This insulating base of a pull-chain switch also carries the lamp contacts; 50,000 a year. Heights are from its underside. Rivets are all 2.5 mm, at radius 8.

- Underneath: the lamp's screw shell, riveted at 90° and 270°; a centre contact, 5 × 0.46, riveted at 0°, top face at 1.46.
- Inside: feet 7 wide. Terminals at 180° (seat 3.28) and 90° (1.97) reach 13.85; a leaf at 0° (4.8) reaches 12.
- A 3 mm post starts at 4.0. The rotor turns above 7.85; its 5.6 stub, and all of it beyond radius 4.3, above 6.6.
- A cover closes at 18, with 2.2 mm tapping screws at radius 15.2, 135° and 315°. Its screen, 12.1 outside radius, reaches down to 12 from 45° to 225°.
- Rotor and chain wheel are up to 20.8 across. The chain winds on the wheel at radius 7, height 18, and leaves it on the 270° side.
- A 6 mm chain tube, with an 8.6 flange at radius 15, is trapped at 18, 0°.
- A card sleeve, 18.24 inside radius, hangs on it at 18.

The lamp presses upward at −3.5 with 600 N. Hot; no side slides.

Heat, live metal and 600 N from the lamp point to phenolic, compression moulded. The part ends at 18, through the middle of the chain tube, so half the tube's seat is formed here without a slide.

The cup is 36 mm across, with a 30 mm chamber and a 5.5 mm floor. Pockets 7.2 wide key the feet, so one rivet each is enough. Pillars in the chamber back the chain tube and hold the two screws, in 2 mm pilot holes 8 deep. A central boss takes post and stub, and stops 0.2 below the rotor.

Under the floor, a 6 mm pad 3.5 high stops the lamp: 600 N over about 27 mm² is 22 MPa. An 8 mm collar of the same height separates the live rivet from the screw shell.

Two barbs at the rim reach 19.0 mm radius and catch the sleeve by 0.76. They taper downward, to guide it on and leave the mould.

The model, in FreeCAD:

```python
"""Lower body. Its underside is at 0; constants ending in _Z count from a level 27.5 (BODY_Z) below that."""

import math

import FreeCAD as App
import Part
from FreeCAD import Vector

RUN = 0.2
DRAFT = 1
SEAT_DRAFT = 0.6
CHAIN_Z = 45.5
BARB, BARB_D, BARB_RAMP, LINER_WINDOW = 1, 5, 15, 5  # the slit liner springs over two barbs of the lower body
GUIDE_D = 6
GUIDE_L = 12.8
GUIDE_T = 0.76
GUIDE_FLANGE, GUIDE_X = 8.6, 15  # trapped between the bodies
BODY_D, BODY_Z, CHAMBER_D, FLOOR, BOSS_D, PILLAR_D = 36, 27.5, 30, 5.5, 8.2, 12
SCREEN_R = 12.1
SCREW_R = 15.2
SCREW_ANGLE = 135
PILOT_D = 2
PILOT_H = 8
POST_HOLE = 3.15
POST_Z = 31.5
E27_T = 0.61
CONTACT_T = 0.46
CONTACT_W = 5
CONTACT_X = 5
CONTACT_TIP = -2
PAD_D, PAD_H, COLLAR_D = 6, 3.5, 8  # the lamp's stop, and a collar as high round the live rivet
RIVET_D, RIVET_R, RIVET_HOLE, RIVET_GRIP, RIVET_Z, FOOT_W, STRIP = 2.5, 8, 2.65, 4.6, 28.5, 7, 0.3
WAVE_T = 0.5  # spring washers keep the joints tight as the bakelite shrinks
TERMINAL_T = 1.52
TERMINAL_R = 13.85
LEAF_R = 12
LEAF_Z, NEUTRAL_Z = RIVET_Z + RIVET_GRIP - WAVE_T - STRIP, BODY_Z + RIVET_GRIP - WAVE_T - E27_T
LIVE, NEUTRAL = 180, 90  # angles of the terminals
POLES = ((LIVE, LEAF_Z - TERMINAL_T), (NEUTRAL, NEUTRAL_Z - TERMINAL_T))
ROTOR_Z = 36.1
NOSE_H = 2
STUB_D = 5.6
BRIDGE_BEND = 0.75
CHAIN_R = 7


def cone(r, z, height, draft, x=0, angle=0):
    """A round of radius r at height z that narrows by the draft, up or down, at x turned by angle."""
    end = r - abs(height) * math.tan(math.radians(draft))
    if height > 0:
        c = Part.makeCone(r, end, height, Vector(x, 0, z))
    else:
        c = Part.makeCone(end, r, -height, Vector(x, 0, z + height))
    c.rotate(Vector(0, 0, 0), Vector(0, 0, 1), angle)
    return c


def guide_seat():
    """Room for the guide, its flange and the chain, half in each body."""
    bore = GUIDE_D / 2 - GUIDE_T
    start, along = Vector(GUIDE_X - 0.1, 0, 0), Vector(1, 0, 0)
    flange = Part.makeCylinder(GUIDE_FLANGE / 2 + RUN, 2 * GUIDE_T, start, along)
    tube = Part.makeCylinder((GUIDE_D + RUN) / 2, GUIDE_L / 2, start, along)
    # opens toward the side where the chain leaves the wheel, so that it bears on brass only
    outline = [(GUIDE_X, -GUIDE_D / 2), (GUIDE_X, bore), (CHAIN_R, bore), (CHAIN_R, -CHAIN_R)]
    points = [Vector(x, y, -bore) for x, y in outline]
    mouth = Part.Face(Part.makePolygon(points + points[:1])).extrude(Vector(0, 0, 2 * bore))
    return flange.fuse([tube, mouth])


def pocket(reach, depth):
    """A drafted pocket on +x, from the floor down, round at the rivet and square at its outer end."""
    wires = []
    for height, grow in ((0, 0), (depth, depth * math.tan(math.radians(DRAFT)))):
        r = (FOOT_W + RUN) / 2 + grow
        end = reach + RUN + grow
        z = FLOOR - depth + height
        a, b = Vector(RIVET_R, -r, z), Vector(end, -r, z)
        c, d = Vector(end, r, z), Vector(RIVET_R, r, z)
        arc = Part.Arc(d, Vector(RIVET_R - r, 0, z), a).toShape()
        wires.append(Part.Wire(Part.makePolygon([a, b, c, d]).Edges + [arc]))
    return Part.makeLoft(wires, True, True)


top = CHAIN_Z - BODY_Z
screw_angles = (SCREW_ANGLE, SCREW_ANGLE + 180)
pillar_r = SCREEN_R + 2 * RUN + PILLAR_D / 2
pillars = [  # pillars for the guide and both screws
    cone(PILLAR_D / 2, FLOOR, top, DRAFT, pillar_r, angle) for angle in (0, *screw_angles)
]
chamber = cone(CHAMBER_D / 2, top, FLOOR - top, DRAFT).cut(pillars)

body = cone(BODY_D / 2, top, -top, DRAFT)
barbs = [
    cone(BARB_D / 2, top, -LINER_WINDOW, BARB_RAMP, (BODY_D - BARB_D) / 2 + BARB, angle)
    for angle in screw_angles
]
body = body.fuse(barbs).cut(chamber)

boss = cone(BOSS_D / 2, FLOOR, ROTOR_Z - BRIDGE_BEND - RUN - BODY_Z - FLOOR, SEAT_DRAFT)
body = body.fuse(boss)
body = body.cut(Part.makeCylinder((STUB_D + RUN) / 2, NOSE_H, Vector(0, 0, ROTOR_Z - NOSE_H - BODY_Z)))
body = body.cut(cone(POST_HOLE / 2, POST_Z - BODY_Z, top, -SEAT_DRAFT))

for (angle, z), reach in zip((*POLES, (LIVE + 180, LEAF_Z)), (TERMINAL_R, TERMINAL_R, LEAF_R)):  # pockets key terminals and leaves
    p = pocket(reach, BODY_Z + FLOOR - z)
    p.rotate(Vector(0, 0, 0), Vector(0, 0, 1), angle)
    body = body.cut(p)

# the centre contact slides in from the side
body = body.cut(
    Part.makeBox(
        BODY_D / 2,
        CONTACT_W + RUN,
        RIVET_Z + CONTACT_T - BODY_Z,
        Vector(CONTACT_X - 2 * RUN, -(CONTACT_W + RUN) / 2, 0),
    )
)

pad = cone(PAD_D / 2, 0, -PAD_H, DRAFT, CONTACT_TIP + PAD_D / 2)
collar = cone(COLLAR_D / 2, 0, -PAD_H, DRAFT, -RIVET_R)
body = body.fuse([pad, collar])

for angle, z, depth in ((LIVE, RIVET_Z, -FLOOR), (NEUTRAL + 180, NEUTRAL_Z, FLOOR)):  # seats of two rivets' heads
    body = body.cut(cone(RIVET_D + RUN / 2, z - BODY_Z, depth, -SEAT_DRAFT, RIVET_R, angle))

for x, y in ((RIVET_R, 0), (0, RIVET_R), (-RIVET_R, 0), (0, -RIVET_R)):
    body = body.cut(Part.makeCylinder(RIVET_HOLE / 2, 2 * top, Vector(x, y, -top)))
seat = guide_seat()
seat.translate(Vector(0, 0, top))
body = body.cut(seat)
body = body.cut([cone(PILOT_D / 2, top, -PILOT_H, SEAT_DRAFT, SCREW_R, angle) for angle in screw_angles])

result = body.removeSplitter()
Part.show(result)
```
